- Covers a downward-looking infrared floor sensor in a robot vacuum cleaner, and keeps dust out.
- Datum: the middle of the window's outer face, flush with the robot's underside; u runs along the window, z goes up into the body.
- The body's opening is 30.2 × 7.6 mm up to z = 2.7. There it steps out to 32.3 × 9.7 mm.
- A black sensor holder presses down from above, with its foot at z = 3.8.
- The holder's receiver sleeve is centred at u = −9. It is 5.2 mm across at z = 0, widens slightly upward, and must reach the outer face.
- The infrared LED stands at u = −2.5 on a board at z = 9.2, and leans 14 degrees toward the receiver.
- LED light must not reach the receiver through the window.
- Wiped by owners, scuffed by dirt.
- 120,000 a year.

The window has to pass infrared from the LED, yet not carry it sideways to the receiver. I mould it in polycarbonate, tinted but clear to infrared, which stands wiping and knocks.

The body is 30 × 7.4 mm, which leaves 0.1 mm all round in the opening. A flange 1.1 mm thick and 1 mm wider on each side lies on the step at 2.7 mm. The holder's foot traps it there, so the window needs no glue or screw.

The receiver's sleeve passes through a 5.3 mm hole right to the outer face. Light travelling inside the plastic meets the black sleeve, not the receiver. The hole widens upward with the sleeve and keeps its 0.1 mm of clearance.

Over the LED, a pocket of 5.2 × 4.2 mm leaves a pane 1.2 mm thick. It is longer along u than across, because the beam slants that way. The mould parts under the flange and needs no slide.

The model, in CadQuery:

```python
"""Front window."""

import cadquery as cq

DRAFT = 0.6
FRONT_CLIFF = (66, -134.4, 26, 19, 30, 7.4)
LENS_U = -9
EMITTER_U = -2.5
CLIFF_SEAT = 2.7
CLIFF_BOARD_Z = 9.2
SLEEVE_D = 5.2
PANE_T = 1.2
WINDOW_TOP = CLIFF_SEAT + 1.1


def post(at, d, z0, z1, lean=DRAFT):
    """A round boss or hole, d across at z0."""
    return cq.Workplane("XY", origin=(*at, z0)).circle(d / 2).extrude(z1 - z0, taper=lean)


def emitter_room(z):
    """The LED's chamber at height z; it widens upward, and leaves room for the LED's slant."""
    x0, x1 = LENS_U + SLEEVE_D / 2 + 1, EMITTER_U + 2.3
    floor = cq.Sketch().rect(x1 - x0, 4.2).vertices().fillet(1)
    return (
        cq.Workplane("XY", origin=((x0 + x1) / 2, 0, z))
        .placeSketch(floor)
        .extrude(CLIFF_BOARD_Z + 1 - z, taper=-DRAFT)
    )


def cliff_window(length, width):
    """Its face lies on z = 0. It is tinted, and clear to infrared: the LED shines through a thin pane, and the receiver's sleeve passes through the hole."""
    return (
        cq.Workplane("XY")
        .rect(length, width)
        .extrude(CLIFF_SEAT)
        .union(
            cq.Workplane("XY", origin=(0, 0, CLIFF_SEAT))
            .rect(length + 2, width + 2)
            .extrude(WINDOW_TOP - CLIFF_SEAT)
        )
        .cut(post((LENS_U, 0), SLEEVE_D + 0.1, 0, CLIFF_BOARD_Z, -DRAFT))
        .cut(emitter_room(PANE_T))
    )


result = cliff_window(*FRONT_CLIFF[4:])
```
